- Insulates the front end of a motor's stator stack and guides the wire as twelve coils are wound round its teeth.
- Datum: the stack's front face and axis; heights rise from it.
- Stack: 56 mm outside, 37 mm bore, twelve teeth 4.4 mm wide, slot floors 25.6 mm from the axis, slot mouths 2.2 mm wide. For the first 2 mm down, the slots are 0.85 mm wider on each side and 0.85 mm deeper, and the teeth have no tips.
- Coils: end turns build 3.8 mm high on this part. Slot liners stand 0.6 mm above the steel and need a stop.
- Housing: 54.8 mm bore round the part, but 53.8 mm from 5.7 high upward; a hub of 40.6 mm diameter comes down to 5.7 high. A rib about 3 mm wide, outside the hub and over one slot, also ends there and must set the stator's angle.
- 1,800 V test; about 135 °C; potted in resin.
- 50,000 a year.

The wire pulls on thin walls here and later heats them, so the part is moulded in PPS-GF40, which stays stiff at 135 °C. A 0.8 mm plate covers the steel, with slots like those of the stack.

Skirts 0.8 mm thick and 1.9 mm long reach into the widened slots. They fill the step and lengthen the path from wire to iron.

An inner fence on each tooth keeps the end turns away from the rotor. At 5.1 mm it stands above the coils and 0.6 mm below the hub. Outside, a 0.9 mm ring holds the turns and rises to 7 mm. A flat pad behind each coil also stops the liners.

The ring has a 3.1 mm notch for the housing's rib, flared so that the stator finds it while it drops in. The rim is 53.6 mm, which leaves 0.6 mm to the housing for the gates' stubs.

CAD program (CadQuery, mm):

```python
"""Front insulator."""

import math
import cadquery as cq

KEY_RIB_ANGLE = 270
SLOTS = 12
STATOR_BORE = 37
STATOR_ANGLE = -15  # the stack's turn in the housing, which puts a slot under the key rib
TOOTH_W, SLOT_FLOOR, SLOT_NECK, SLOT_LIP, SLOT_GAP, SLOT_R = 4.4, 25.6, 19.7, 19.2, 2.2, 0.5
END_STEP = 0.85
SKIRT_L, SKIRT_PLAY = 1.9, 0.05
CAP_T, CAP_H, CAP_R, CAP_FENCE, CAP_FENCE_W = 0.8, 5.1, (18.6, 27.2), (18.65, 19.65), 4.6
CAP_PAD_X, CAP_PAD_W = 25.35, 6.4  # a flat behind each coil, which also stops the liners
FRONT_RING, FRONT_RING_H, KEY_NOTCH_W, KEY_NOTCH_FROM = (25.65, 26.55), 7, 3.1, 5.2
FRONT_RIM = 26.8  # 0.6 inside the housing's shoulder, which leaves room for the stubs of the gates
REAR_RING_H = 3.8


def slope(degrees):
    return math.tan(math.radians(degrees))


def flank(x, step=0.0):
    """Half the width of a slot at the distance x from the axis."""
    return x * slope(180 / SLOTS) - (TOOTH_W / 2 - step) / math.cos(math.pi / SLOTS)


def open_side(step):
    """One side of a slot that is wider by step and has no tooth tips."""
    mouth, floor = STATOR_BORE / 2 - 1, SLOT_FLOOR + step
    return [(mouth, flank(mouth, step), 0.3), (floor, flank(floor, step), SLOT_R + step)]


SLOT_SIDE = [(SLOT_LIP, SLOT_GAP / 2, 0.3), (SLOT_NECK, flank(SLOT_NECK), SLOT_R), (SLOT_FLOOR, flank(SLOT_FLOOR), SLOT_R)]
SKIRT_SIDE = open_side(END_STEP - SKIRT_PLAY)


def both_sides(points):
    return [(x, -y, *more) for x, y, *more in points] + list(points[::-1])


def slot_outline(side):
    points = [p[:2] for p in both_sides([(STATOR_BORE / 2 - 2, side[0][1]), *side])]
    slot = cq.Sketch().polygon(points + points[:1])
    for x, y, r in both_sides(side):
        slot = slot.reset().vertices(cq.selectors.NearestToPointSelector((x, y, 0))).fillet(r)
    return slot.reset()


def slot_prisms(side, bottom, top):
    """A prism in each of the stack's slots."""
    prism = cq.Workplane("XY", origin=(0, 0, bottom)).placeSketch(slot_outline(side)).extrude(top - bottom).val()
    return cq.Workplane("XY").polarArray(0, 180 / SLOTS, 360, SLOTS).eachpoint(lambda loc: prism.moved(loc))


def insulator(rim, ring, high):
    """A plate for the stack's end, with a skirt into each slot. A ring outside the coils and a fence inside each hold the end turns."""
    plate = (
        cq.Workplane("XY")
        .circle(rim)
        .extrude(CAP_T)
        .union(slot_prisms(SKIRT_SIDE, -SKIRT_L, 0))
        .faces(">Z")
        .workplane(origin=(0, 0, 0))
        .hole(2 * CAP_R[0])
        .cut(slot_prisms(SLOT_SIDE, -SKIRT_L - 1, CAP_T + 1))
    )
    lean = (high - CAP_T) * slope(0.6)
    wall = (
        cq.Workplane("XZ")
        .polyline([(ring[0], CAP_T), (ring[1], CAP_T), (ring[1] - lean, high), (ring[0] + lean, high)])
        .close()
        .revolve(360, (0, 0, 0), (0, 1, 0))
    )
    top = cq.Workplane("XY", origin=(0, 0, CAP_T))
    pads = (
        top.polarArray(CAP_PAD_X + 0.8 / 2, 0, 360, SLOTS)
        .rect(0.8, CAP_PAD_W)
        .extrude(REAR_RING_H - CAP_T, taper=0.7)
    )
    fences = (
        cq.Workplane("XY", origin=(0, 0, CAP_T))
        .polarArray(sum(CAP_FENCE) / 2, 0, 360, SLOTS)
        .rect(CAP_FENCE[1] - CAP_FENCE[0], CAP_FENCE_W)
        .extrude(CAP_H - CAP_T, taper=0.7)
    )
    return plate.union(wall).union(pads).union(fences)


cap = insulator(FRONT_RIM, FRONT_RING, FRONT_RING_H)

# the notch for the housing's key rib flares as a lead-in
notch = (
    cq.Workplane("XY", origin=(0, 0, KEY_NOTCH_FROM))
    .polarArray(sum(FRONT_RING) / 2, KEY_RIB_ANGLE - STATOR_ANGLE, 360, 1)
    .rect(3, KEY_NOTCH_W)
    .extrude(FRONT_RING_H - KEY_NOTCH_FROM, taper=-12)
)

result = cap.cut(notch)
```
